A gripper's jaw is driven through a slot in the underside of its housing, and the housing must meet IP41. This part keeps coarse dirt out of the slot while the drive moves.

- The slot is 90 × 6 mm, in a fixed steel sheet. Its centre line lies 0.5 mm off the middle of the recess around it.
- A steel nose, 7 mm along the slot and 5 mm across, stands through the slot and travels 40 mm either side of its middle.
- Under the sheet the nose enters a bar 107 × 10.8 mm that travels with it. Between bar and sheet there is 0.8 mm.
- The recess is 268 mm long, with 11.4 mm between its side walls.
- The part carries no load but is rubbed for two million cycles, in grease, at 5 to 80 °C.

The yearly need is 800.

A strip that travels with the nose needs no rollers or end fixings, so I let it lie on the bar with the nose through a hole in it.

Its length follows from the stroke. With the nose 40 mm off centre, the strip must still cover the slot's far end at 45 mm, so it needs more than 85 mm on each side. The recess allows 94 mm. I take 92, which makes 184 mm and leaves 2 mm before the recess's end. The width of 10 mm laps the slot by at least 1.5 mm a side when centred.

In 0.8 mm of height, a strip 0.5 mm thick leaves a 0.3 mm gap, well under the 1 mm that IP41 has to stop. The hole is 7.4 × 6 mm, loose enough never to carry drive force. Hard 301 strip stays flat beyond the bar's ends and doesn't rust. The outline is flat, so it is simply laser-cut.

CAD program (CadQuery, mm):

```python
"""Dust strip. The nose is at x = 0 and the strip's underside, on the bar, at z = 0.

y = 0 is the middle of the jaw's guide rail, so the recess's middle is at y = -12 and the slot's at y = -11.5.
"""

import cadquery as cq

TRACK = 22  # middle of the housing to the jaw's guide rail
RECESS_Y = 34
TANG_Y = -11.5
NOSE_L = 7
NOSE_R = 1
NOSE_SLOT_W = 6
BAR_R = 3.5
BAR_Y = TRACK - RECESS_Y
STRIP_L, STRIP_W, STRIP_T, STRIP_PLAY = 184, 10, 0.5, 0.2

slot = (
    cq.Workplane("XY", origin=(0, TANG_Y, 0))
    .rect(NOSE_L + 2 * STRIP_PLAY, NOSE_SLOT_W)
    .extrude(STRIP_T)
    .edges("|Z")
    .fillet(NOSE_R)
)

strip = (
    cq.Workplane("XY", origin=(0, BAR_Y, 0))
    .rect(STRIP_L, STRIP_W)
    .extrude(STRIP_T)
    .edges("|Z")
    .fillet(BAR_R)
    .cut(slot)
)

result = strip
```
